A portable welder of about 11 kg hangs from a wooden carrying grip between two steel straps. This part runs through the grip and joins the straps.

- The straps are 3 mm thick, with their outer faces 96 mm apart, and each has an 8.2 mm hole.
- The grip between them is 89.6 mm long with an 8.5 mm bore, and may turn.
- Load: 120 N, carried by the hand at the middle.
- It must not work its way out sideways, yet come out without damage when the grip is replaced.
- Its ends are exposed to hands and workshop damp, and the tool should stay under 120 mm wide.
- 4,000 a year.

An 8 mm rod suits the holes. With all 120 N at the middle of a 93 mm span it sees 2.8 N m, or 56 MPa, which any steel carries. That leaves the choice to machining, so it is free-cutting 11SMnPb30, sawn, turned and zinc plated.

A groove near each end takes a standard DIN 6799 clip, size 7. The grooves are 7 mm in diameter and 1 mm wide, and begin 0.1 mm outside the straps, so the clips hold the rod without pinching. They pull off when the grip is changed, and there is no thread to work loose.

The rod is 103.2 mm long, with 2.5 mm left outside each groove to back the clip. Both ends have a 0.5 mm chamfer, which leads the rod through the straps and the grip and takes off the sharp edge.

The model, in CadQuery:

```python
"""Grip rod."""

import cadquery as cq

WIDTH = 90
SIDE = WIDTH / 2
PIN_D = 8
STRAP_T = 3
CLIP_Y = SIDE + STRAP_T + 0.1
CLIP_D = 7
GROOVE_W = 1
ROD_OVER = 3.5


def relief(z, d, width):
    return (
        cq.Workplane("XY", origin=(0, 0, z))
        .circle(d / 2 + 4)
        .circle(d / 2)
        .extrude(width / 2, both=True)
    )


rod = (
    cq.Workplane("XY")
    .circle(PIN_D / 2)
    .extrude(CLIP_Y + ROD_OVER, both=True)
    .edges("%CIRCLE and (>Z or <Z)")
    .chamfer(0.5)
)
for s in (-1, 1):
    rod = rod.cut(relief(s * (CLIP_Y + GROOVE_W / 2), CLIP_D, GROOVE_W))  # for a DIN 6799 clip, size 7

result = rod
```
